This piece is the left side armour of a 200 g combat robot, and it carries the wedge that slides under an opponent. Measure y rearward from the weapon's axis and z up from the floor, in mm.

It sits against the body's flat side, which offers M3 threads at (14, 29.5), (14, 14.5) and (25, 22), and a hole for a 2 mm pin at (17, 19.5). An M3 screw must also pass through it at (0, 22) into the weapon's axle. The body has a stop rib at y 32.7. Behind it a wheel, 47 across and 8 wide, turns about (60, 23.5), its outer face 9.7 from the body's side.

The weapon's teeth sweep a radius of 18.3, and the wedge must reach at least 10 ahead of them. Upside down, the robot rests on this piece and the wheels; the teeth must still clear the floor. Loads are 75 N rearward at the wedge's tip and 1 N of opponent. We need ten a year.

The wedge's tip has to be thin and still take 75 N. I print the piece flat and solid in ABS, so the layers run along the wedge. The tip is 0.67 mm high at y -31.2, which is 13 mm ahead of the teeth. The load there is about 15 MPa.

A thickness of 10 mm shields the wheel from the front across its width. The brow rises to about 42 mm, which keeps the teeth about 1.6 mm off the floor when the robot is upside down.

Only the first 3 mm of the sole touches the floor. Behind that it rises by 1 mm, so an opponent's weight is shared with the tyres.

The inner face is pocketed to a 1.5 mm outer skin, with ribs and 8 mm bosses round the screws. The screw heads are sunk in 6 mm bores. The rear edge ends 0.2 mm ahead of the stop rib, which catches the piece in a crash.

The model, in CadQuery:

```python
"""Left cheek, drawn lying flat: x runs rearward from the weapon's axis, y up from the floor, z outward from the body's side."""

import cadquery as cq

DRUM_Z = 22
LEAD_IN = 0.3
M3_CLEAR = 3.4
CHEEK_T = 10
CHEEK_BEVEL = 2.5
CHEEK_NOSE = (-13, 23)
CHEEK_BROW, BROW_R = (-6, 42.7), 9
CHEEK_REAR, REAR_TOP, REAR_BOTTOM, REAR_R = 32.5, 35.5, 7, 4
HEEL_Y = 5
TOE_Y, HEEL_LIFT = -28, 1  # the sole rises behind the fork's tip, so that a load on the fork presses the tyres down too
FORK_ROOT = (-9, 9)
FORK_POINT, FORK_TIP = -33, -31.2
CHEEK_SCREWS = [(14, DRUM_Z + 7.5), (14, DRUM_Z - 7.5), (25, DRUM_Z)]
CHEEK_BORE_D, CHEEK_BORE, AXIS_BORE = 6, 5.5, 8
DOWEL_AT = (17, 19.5)
DOWEL_D = 2
DOWEL_PRESS = 0.03
CHEEK_POCKET = [(-3, 8.5), (4, 3.5), (30, 9.7), (30, 32.5), (18, 35), (0, 35), (-6.5, 30), (-9, 22), (-7, 14)]
CHEEK_SKIN, CHEEK_BOSS, RIB = 1.5, 8, 1.2
CHEEK_RIBS = (0, 14)

profile = [FORK_ROOT, (FORK_POINT, 0), (HEEL_Y, 0), (CHEEK_REAR, REAR_BOTTOM), (CHEEK_REAR, REAR_TOP), CHEEK_BROW]
cheek = (
    cq.Workplane("XY")
    .polyline(profile)
    .threePointArc(CHEEK_NOSE, FORK_ROOT)
    .close()
    .extrude(CHEEK_T)
    .edges("|Z").edges(">X").fillet(REAR_R)
    .edges("|Z").edges(">Y").fillet(BROW_R)
    .faces(">Z").edges().chamfer(CHEEK_BEVEL)
)

tip = cq.Workplane("YZ", origin=(FORK_TIP, 0, 0)).rect(4 * CHEEK_T, 4 * CHEEK_T).extrude(-CHEEK_T)
sole = (
    cq.Workplane("XY")
    .polyline([(TOE_Y, 0), (CHEEK_REAR, 0), (CHEEK_REAR, HEEL_LIFT), (HEEL_Y, HEEL_LIFT)])
    .close()
    .extrude(CHEEK_T)
)
cheek = cheek.cut(tip).cut(sole)

pocket_depth = CHEEK_T - CHEEK_SKIN
pocket = (
    cq.Workplane("XY")
    .polyline(CHEEK_POCKET)
    .close()
    .extrude(pocket_depth)
    .edges("|Z").fillet(2)
    .pushPoints([(0, DRUM_Z), *CHEEK_SCREWS]).circle(CHEEK_BOSS / 2).cutBlind(pocket_depth)
    .pushPoints([DOWEL_AT]).circle(1.5 * DOWEL_D).cutBlind(pocket_depth)
    .pushPoints([(0, DRUM_Z)]).rect(2 * CHEEK_REAR, RIB).cutBlind(pocket_depth)
    .pushPoints([(y, DRUM_Z) for y in CHEEK_RIBS]).rect(RIB, 2 * DRUM_Z).cutBlind(pocket_depth)
)
cheek = cheek.cut(pocket.solids().filter(lambda cell: cell.Volume() > 20 * pocket_depth))

dowel_bore = DOWEL_D - DOWEL_PRESS
cheek = (
    cheek.faces(">Z").workplane(origin=(0, 0, CHEEK_T))
    .pushPoints([(0, DRUM_Z)]).cboreHole(M3_CLEAR, CHEEK_BORE_D, AXIS_BORE)
    .pushPoints(CHEEK_SCREWS).cboreHole(M3_CLEAR, CHEEK_BORE_D, CHEEK_BORE)
    .faces("<Z").workplane(origin=(*DOWEL_AT, 0))
    .cskHole(dowel_bore, dowel_bore + 2 * LEAD_IN, 90)
)

result = cheek
```
